In a powered leg exoskeleton, the driven link runs down the outside of the thigh, but the push has to arrive behind it. The part wanted here bridges the two. The link offers a flat face 44 mm wide, 114 mm from the thigh's axis, with four M5 threads spaced 24 mm fore and aft and 16 mm up and down. The thigh lies in a plastic shell of 105 mm outside radius, which slips over the part's free end at the back and is kept there by one M4 screw from inside, 55° round from the link and at mid-height. Beside the link the shell is open for the part to pass: a window 30.6 mm high at mid-height, from 32 mm behind the thigh's axis forward through the shell's front edge. Peak hip torque of 120 N m acts 185 mm below the joint, so the shell pushes with 650 N, forward or back, in line with the thigh's axis. Two straps leave 60 mm of height between them. One design must fit both legs; 60 are needed a year.

The 650 N acts about 107 mm from the middle of the mounting pad, which makes 70 N m there. A plastic shell bolted straight to the link would creep under its screws, so I mill a separate bow from 7075-T6 and bolt it metal to metal.

The pad is 13 mm thick and 30 mm high. Its four holes are counterbored to leave 7 mm under the heads, so nothing touches the leg. Across two of them the section modulus is about 350 mm³. If that row takes the whole moment, the stress is 200 MPa, well under the alloy's yield of about 460.

From the pad the bow follows the shell's 105 mm radius to 98° round the back. The moment falls along the way, so the outer arc is struck off centre and the bow thins from 13 to about 6 mm, which also gives the shell a slim end to slip over. The M4 thread sits on the mid-height line, so the bow fits the other leg turned over. Every contour is upright and can be cut from one side of a plate.

The part in CadQuery (millimetres):

```python
"""Thigh bow."""

from math import cos, radians, sin, sqrt
import cadquery as cq

CLEAR = {3: 3.4, 4: 4.5, 5: 5.5, 6: 6.6, 8: 9, 10: 11}
ARM_W = 44
CUFF_WALL = 4
CUFF_FRONT = 25
THIGH_CUFF = (101, 114)
CUFF_SCREW_PITCHES = (24, 16)
CUFF_SCREW_FLOOR = 7
CUFF_COUNTERBORE = 9.525
BOW_H, BOW_RISE, BOW_TAPER, BOW_ROOT, BOW_END = 30, 4, 9, -25, -98  # the cuff's bow: height, its back's radius beyond the pad, taper, and the angles of root and end
BOW_SCREW = -55


def polar(r, angle):
    return (r * cos(radians(angle)), r * sin(radians(angle)))


def mean(values):
    return sum(values) / len(values)


def cuff_holes(d, depth):
    """Holes for the cuff's screws, along x from the limb's axis."""
    return cq.Workplane("YZ").rarray(*CUFF_SCREW_PITCHES, 2, 2).circle(d / 2).extrude(depth)


def bow_back(reach, start):
    """The sector under the bow's outer arc, from that angle on; the arc is off centre, so that the bow thins toward its end."""
    sector = (
        cq.Workplane("XY")
        .polyline([(0, 0), *[polar(3 * reach, angle) for angle in (BOW_END, mean((BOW_END, start)), start)]])
        .close()
        .extrude(BOW_H / 2, both=True)
    )
    return (
        cq.Workplane("XY")
        .moveTo(*polar(BOW_TAPER, BOW_ROOT))
        .circle(reach + BOW_RISE - BOW_TAPER)
        .extrude(BOW_H / 2, both=True)
        .intersect(sector)
    )


def make_cuff_bow(r, reach):
    """It carries the joint's torque from the link round to the back of the limb; its flat pad, toward +x, is bolted metal to metal."""
    seat = r + CUFF_WALL
    flat = sqrt(seat**2 - r**2)
    limb = (
        cq.Workplane("XY")
        .moveTo(r, flat)
        .threePointArc((-seat, 0), (r, -flat))
        .close()
        .extrude(BOW_H, both=True)
        .edges("|Z")
        .fillet(10)
    )
    bounds = cq.Workplane("XY").box(3 * r, 3 * r, 2 * BOW_H).translate((reach - 1.5 * r, ARM_W / 2 - 1.5 * r, 0))
    bow = (
        bow_back(reach, CUFF_FRONT)
        .intersect(bounds)
        .cut(limb)
        .edges("|Z")
        .filter(lambda e: e.Center().x < 0)
        .fillet(2)
    )
    screw = (
        cq.Workplane(cq.Plane(origin=(0, 0, 0), xDir=(0, 0, 1), normal=(*polar(1, BOW_SCREW), 0)))
        .circle(4 / 2)
        .extrude(2 * r)
    )
    return (
        bow.cut(cuff_holes(CLEAR[5], reach))
        .cut(cuff_holes(CUFF_COUNTERBORE, reach - CUFF_SCREW_FLOOR))
        .cut(screw)
    )


result = make_cuff_bow(*THIGH_CUFF)
```
